At the waist of a guitar, a dark field is to set off a pale four-lobed flower. The field fills a lozenge-shaped opening, 32.4 mm long and 22.3 mm high, in a pale frame 0.8 mm thick. The flower is a separate inlay of the same thickness, 15 mm across, made of four lobes of 2.7 mm radius centred 4.8 mm from its middle, joined by a disc of 3 mm radius; it sits in the centre of the field and may be turned to any angle. The surface there is hollow along the lozenge's length, with a radius of 320 mm. All is glued to the wooden side and scraped level. There is one on each side of the guitar, so 24 a year, and they carry no load.

The field is ebonised rosewood, 0.8 mm thick like the frame. It is laser-cut flat and then bent warm to the 320 mm hollow. Over its 32 mm length that is a bow of only 0.4 mm, which thin wood takes easily.

Outside it measures 32.0 x 22.1 mm, which leaves 0.1 mm for glue all round. The window for the flower is larger than the flower by the same 0.1 mm.

The one real choice is how the flower is turned. With its lobes on the lozenge's two axes, the narrowest wood between window and edge is 2.3 mm. Turned by 45 degrees, the lobes would face the slanted sides and leave 1.6 mm. I keep them on the axes, for a stronger piece while it is bent and handled.

The model, in CadQuery:

```python
"""Centre lozenge."""

import cadquery as cq

RUNS = [(25.5, 97.5, 105), (67, 320, -22), (68, 76, 97)]  # half outline from the tail: straight, radius, turn
TAIL_DEPTH = 94.5
VENEER, GLUE = 0.8, 0.1  # veneer on the box, glue line
ROPE_W = 6
STEEP = 1.45
CENTRE_LOZENGE = 16
LARGE_QUATREFOIL = 15
WAIST_R = RUNS[1][1]


def lozenge(half, thickness):
    """A flat piece about its middle plane, which serves either way up."""
    return (
        cq.Workplane("XY", origin=(0, 0, -thickness / 2))
        .polyline([(half, 0), (0, half / STEEP), (-half, 0), (0, -half / STEEP)])
        .close()
        .extrude(thickness)
    )


def quatrefoil(size, thickness, grow=0):
    return (
        cq.Workplane("XY", origin=(0, 0, -thickness / 2))
        .circle(size / 5 + grow)
        .extrude(thickness)
        .polarArray(size * 0.32, 0, 360, 4)
        .circle(size * 0.18 + grow)
        .extrude(thickness)
    )


shape = lozenge(CENTRE_LOZENGE, ROPE_W)
window = quatrefoil(LARGE_QUATREFOIL, ROPE_W, GLUE)

veneer = (
    cq.Workplane("XZ", origin=(0, TAIL_DEPTH / 2, WAIST_R))
    .circle(WAIST_R + VENEER)
    .circle(WAIST_R)
    .extrude(TAIL_DEPTH)
)

result = shape.cut(window).intersect(veneer)
```
